At the top of a plunging rod, this piece joins a stainless tube, 12.7 mm outside and 10.9 mm inside, to an air cylinder's piston rod, whose M6 thread reaches 11 mm into it. The rod must be turned on that thread until the sample at its lower end stands square, then locked by a thin nut; each stop jerks the joint with up to 300 N. On its lowest travel the joint leaves a guide bush of 13 mm bore and later enters it again from below, in humid air, and 40 are needed a year.

The joint needs a thread for the angle and a bond to the tube, both on one axis. It is turned from stainless bar, which suits the humid air, and tapped M6 right through its 18 mm, so the 11 mm of piston thread has room to be turned in or out.

A spigot of 10.7 mm, 10 mm long, goes into the 10.9 mm bore and leaves 0.1 mm a side for adhesive. Less its chamfer it has about 320 mm² of bond, so a 300 N jerk gives about 0.9 MPa.

The head is 8 mm long and 12.6 mm across, 0.1 mm under the tube. It closes the tube's end and gives the lock nut a flat face, but doesn't rub in the bush. Its upper edge has a 1.5 mm chamfer, because this end has to find the 13 mm bore again on the way up.

CAD program (build123d, mm):

```python
"""Rod coupling."""

from build123d import *

ROD_D = 12.7
ROD_WALL = 0.9
PLUG_H = 8
SPIGOT_H = 10


def outline(*corners):
    """A flat face through corners (x, y) or (x, y, radius)."""
    with BuildSketch() as sketch:
        Polygon(*[c[:2] for c in corners], align=None)
        for x, y, radius in (c for c in corners if len(c) > 2):
            fillet(sketch.vertices().sort_by_distance((x, y, 0))[0], radius)
    return sketch.sketch


def chamfered(profile):
    """The (radius, z) corners of a turned profile of (diameter, z) or (diameter, z, chamfer)."""
    points, corners = [Vector(p[0] / 2, p[1]) for p in profile], []
    for k, (p, given) in enumerate(zip(points, profile)):
        beside = (points[k - 1], points[(k + 1) % len(points)])
        corners += [p + (q - p).normalized() * given[2] for q in beside] if len(given) > 2 else [p]
    return [(round(c.X, 4), round(c.Y, 4)) for c in corners]


def spin(profile, mode=Mode.ADD):
    revolve(Plane.XZ * outline(*chamfered(profile)), Axis.Z, mode=mode)


ROD_SPIGOT = ROD_D - 2 * ROD_WALL - 0.2  # the ends are bonded in a vee block
COUPLING_PROFILE = [(6, -SPIGOT_H), (ROD_SPIGOT, -SPIGOT_H, 0.5), (ROD_SPIGOT, 0), (ROD_D - 0.1, 0), (ROD_D - 0.1, PLUG_H, 1.5), (6, PLUG_H)]

with BuildPart() as coupling:
    spin(COUPLING_PROFILE)

result = coupling.part
```
